The tall plastic cover over a robot's lift drive is held down from its top, 300 mm above the plate it stands on. Two posts are needed to take the screws.

Each post stands on the plate and is fixed by an M5 screw from below, which projects 14 mm above the surface. At the top, an M5 button-head screw comes down through the cover and reaches 9 mm into the post. The cover's foot sits in a recess and takes any sideways knock, so the post carries only the pull of its screws.

The post stands inside the loop of a running belt. To keep 2 mm clear of the belt's teeth it may be no thicker than 12 mm. Two other neighbours are tighter. At the foot, the fixed flange of a bearing, 78 mm across and 7 mm high, lies on the same plate with its edge 5.8 mm from the post's centre line. At the top, the post enters a socket in the cover, 3 mm deep, which narrows to 10.4 mm. It is out of sight, in dry air.

Nothing but two threads, a length and a thickness matters here, so the post is plain round bar: 6061-T6, 10 mm across, sawn to 300 mm and tapped M5 at both ends.

Ten millimetres leaves 2.5 mm of wall round the thread, about 3 mm to the belt's teeth and 0.8 mm to the bearing's flange. A 12 mm bar would clear the belt, but it would overlap the flange by 0.2 mm and would not enter the cover's socket.

Both threads are 15 mm deep. The lower one takes its screw's 14 mm without bottoming, and the upper one has room to spare. With the ends alike, the post cannot be fitted the wrong way up. It needs no flats, shoulder or finish, because the sawn and faced ends are its only working surfaces.

The model, in build123d:

```python
"""Cover post."""

import functools
import math
from typing import NamedTuple
from build123d import *

class Holes(NamedTuple):
    """A pattern of like holes: "drill", "tap", "ream" or "bore", entering at points along a direction."""
    kind: str
    d: float
    at: list
    into: tuple
    depth: float
    through: bool = False
    head: tuple = ()    # counterbore: diameter, depth
    sink: float = 0     # countersink or lead-in, across


UP, DOWN = (0, 0, 1), (0, 0, -1)
PITCH = {3: 0.5, 4: 0.7, 5: 0.8, 6: 1.0, 8: 1.25}
POST_D = 10
POST_L = 300


def tapped(d, at, into, depth, through=False):
    return Holes("tap", d, at, into, depth, through)


POST_HOLES = [tapped(5, [(0, 0, 0)], UP, 15), tapped(5, [(0, 0, POST_L)], DOWN, 15)]
ON_FLOOR = (Align.CENTER, Align.CENTER, Align.MIN)
piece = functools.cache


def chamfered(profile):
    """(diameter, z[, chamfer]) corners of a turned section, as (radius, z) points."""
    corners = [Vector(p[0] / 2, p[1]) for p in profile]
    points = []
    for k, (corner, p) in enumerate(zip(corners, profile)):
        beside = corners[k - 1], corners[(k + 1) % len(corners)]
        points += [corner + (other - corner).normalized() * p[2] for other in beside] if len(p) > 2 else [corner]
    return [(p.X, p.Y) for p in points]


def half_section(profile):
    with BuildSketch(Plane.XZ) as section:
        with BuildLine():
            Polyline(chamfered(profile), close=True)
        make_face()
    return section.sketch


def turn(profile, mode=Mode.ADD):
    revolve(half_section(profile), Axis.Z, mode=mode)


def pilot_drill(holes):
    """Diameter and full depth of the drill that goes before a tap or reamer."""
    if holes.kind == "tap":
        return holes.d - PITCH[holes.d], holes.depth + 2 * PITCH[holes.d]
    return holes.d - 0.2, holes.depth + 0.6


def drill(patterns):
    """Cuts hole patterns into the part that is being built."""
    for holes in patterns:
        profile = [(0, 0)]
        if holes.head:
            profile += [(holes.head[0], 0), (holes.head[0], -holes.head[1]), (holes.d, -holes.head[1])]
        else:
            profile += [(holes.sink, 0), (holes.d, (holes.d - holes.sink) / 2)] if holes.sink else [(holes.d, 0)]
        profile += [(holes.d, -holes.depth)]
        if holes.through or holes.kind == "bore":
            profile += [(0, -holes.depth)]
        else:
            d, depth = pilot_drill(holes)
            profile += [(d, -holes.depth), (d, -depth), (0, -depth - d / 2 * math.tan(math.radians(20)))]
        with BuildPart(mode=Mode.PRIVATE) as cutter:
            turn(profile)
        with Locations(*[Plane(p, z_dir=-Vector(holes.into)).location for p in holes.at]):
            add(cutter.part, mode=Mode.SUBTRACT)


@piece
def make_cover_post():
    with BuildPart() as post:
        Cylinder(POST_D / 2, POST_L, align=ON_FLOOR)
        drill(POST_HOLES)
    return post.part


result = make_cover_post()
```
